A removable side cover, 430 × 250 mm, closes an electronics box that is hosed down and must stay dry at 0 to 45 °C. The cover seats on a metal rim 2 mm wide round its edge, and inside that rim 2 mm of height is left for a seal. The box's edges that it presses on are 12 mm wide at one end and 10 mm on the other three sides. Measured from the middle, M4 screws pass at x 0, ±100 and ±195, y ±119, and water can come in along them. At one end the ends of a second gasket press against this one. Crews open the cover for repairs, and 60 boxes are built a year.

Water can reach the screws, so the line that really seals is the one inside them. The frame is 9.8 mm wide all round and reaches 2 mm past the inner edge of deck and floor. That leaves 3.75 mm of foam between each 4.5 mm screw hole and the interior, of which 1.75 mm is pressed on metal.

I cut it from 3 mm closed-cell EPDM sheet. The cover's rim stops it at 2 mm, a third less than its free height, however hard the screws are tightened. Closed cells don't soak up water if an edge stays wet.

It is one piece, without joints at the corners. The outline is 0.2 mm smaller than the recess on every side, so it drops in without buckling. A simple steel-rule die is enough for 60 a year.

The part in CadQuery (millimetres):

```python
"""Side gasket."""

import cadquery as cq

BOTH = (1, -1)  # upper, lower
CLEAR = {2: 2.4, 3: 3.4, 4: 4.5, 5: 5.5, 6: 6.6, 8: 9}
BOX_Y = 215
BOX_Z = 125
PANEL_T = 12
DECK_T = 10
GASKET_T, GASKET_RIM = 3, 2  # foam; the covers seat on a rim that leaves it 2
IN_Y = BOX_Y - PANEL_T
IN_Z = BOX_Z - DECK_T
EDGE_SCREW_Z = BOX_Z - 6
SIDE_SCREWS_Y = (-195, -100, 0, 100, 195)

SIDE_SCREWS = [(y, side * EDGE_SCREW_Z) for side in BOTH for y in SIDE_SCREWS_Y]


def gasket_bed(x0, x1, play=0):
    rim = GASKET_RIM + play
    return (
        cq.Workplane("XY")
        .center((x0 + x1) / 2, 0)
        .rect(x1 - x0 - 2 * rim, 2 * (BOX_Z - rim))
        .extrude(GASKET_T)
        .edges("|Z")
        .fillet(3.5)
    )


opening = (
    cq.Workplane("XY")
    .rect(2 * IN_Y, 2 * (IN_Z - 2))
    .extrude(GASKET_T)
    .edges("|Z")
    .fillet(4)
)

gasket = (
    gasket_bed(-BOX_Y, BOX_Y, 0.2)
    .cut(opening)
    .faces(">Z")
    .workplane(origin=(0, 0, GASKET_T))
    .pushPoints(SIDE_SCREWS)
    .hole(CLEAR[4])
)

result = gasket
```
